A small bait boat has a hull and a deck, both large plastic mouldings, screwed together round the rim. A bait well passes through both, and a slit joins it to the stern. This part keeps water out of the space between the shells.
- The hull has a level groove, 4.2 mm wide and 3.2 deep. The deck's tongue, 2.6 wide, stops 2.65 above the groove's floor.
- The groove's centre line is one closed loop, symmetrical about the boat's centre line. Its port corners (x to port, y aft, in mm) are (82.1, −245.8), (119.3, −208.6), (150.7, −92.3), (140.2, 241.8), (6.0, 241.8), (6.0, 161.3), (48.1, 161.3) and (48.1, −59.3).
- The shells may warp by a few tenths.
- It meets rain, waves and fresh water, and must survive reopening for service.
- 6,000 a year.

The loop is about 2.2 m long with sixteen corners, and any joint in it is a possible leak. So I cut it in one piece from closed-cell silicone sponge sheet, on a steel-rule die.

The tongue leaves 2.65 mm. A thickness of 4 mm is therefore squeezed by 1.35, or 34%. If the shells stand 0.3 mm apart somewhere, 1.05 mm of squeeze remains. Sponge suits this better than solid rubber: its cells take up the volume, so it can fill the groove without having to bulge sideways, and it closes on light screws.

The strip is 4 mm wide. That leaves 0.1 mm each side in the groove, so it drops in by hand yet stays under the tongue. The corners follow the groove's centre line and stay sharp, as the groove's do. The section is a plain rectangle, which is all that a die can cut from sheet.

CAD program (OpenSCAD, mm):

```openscad
// Rim gasket. One closed loop of closed-cell silicone sponge round rim, slit and well.

$fn = 96;

DRAFT = tan(1);
RIM = [[88, -260], [132, -216], [165, -94], [154, 256]];
WELL_X = 46.8;  // the well's floor opening: half width, and its forward and aft ends
WELL_Y = [-58, 160];
WELL_TOP_Z = 240;
NOTCH = [[4.5, 145], [5.1, 180], [17, 198], [19.5, WELL_TOP_Z]];  // half width and height of the line slit and its funnel
FLANGE_Z = 156;
SEAL_INSET = 14.2;
GROOVE_DEPTH = 3.2;
TONGUE_W = 2.6;
GASKET_W = 4;
GASKET_T = 4;
GASKET_SQUEEZE = 1.35;
TONGUE_Z = FLANGE_Z - GROOVE_DEPTH + GASKET_T - GASKET_SQUEEZE;

// The closed outline, anticlockwise, of which this is the port half.
function both(half) = concat(
    half,
    [for (i = [len(half) - 1 : -1 : 0]) [-half[i].x, half[i].y]]
);

// The unit normal to the left of the line from p to q.
function normal(p, q) = [p.y - q.y, q.x - p.x] / norm(q - p);

// An anticlockwise outline drawn in by that much.
function inset(points, by) =
    let (count = len(points))
    [for (i = [0 : count - 1])
        let (
            b = points[i],
            m = normal(points[(i + count - 1) % count], b),
            n = normal(b, points[(i + 1) % count])
        )
        b + (m + n) * by / (1 + m * n)];

function rect(x0, x1, y0, y1) = [[x0, y0], [x1, y0], [x1, y1], [x0, y1]];

RIM_INSET = inset(both(RIM), SEAL_INSET);
SEAL_RIM = [for (i = [0 : 3]) RIM_INSET[i]];
SLIT_SEAL_X = NOTCH[0][0] + DRAFT * (TONGUE_Z - NOTCH[0][1]) + TONGUE_W / 2;
WELL_SEAL = inset(rect(-WELL_X, WELL_X, WELL_Y[0], WELL_Y[1]), -TONGUE_W / 2);
SEAL_LINE = both(concat(SEAL_RIM, [
    [SLIT_SEAL_X, SEAL_RIM[3].y],
    [SLIT_SEAL_X, WELL_SEAL[2].y],
    WELL_SEAL[2],
    WELL_SEAL[1]
]));

module gasket() {
    linear_extrude(height = GASKET_T)
        difference() {
            offset(delta = GASKET_W / 2) polygon(SEAL_LINE);
            offset(delta = -GASKET_W / 2) polygon(SEAL_LINE);
        }
}

gasket();
```
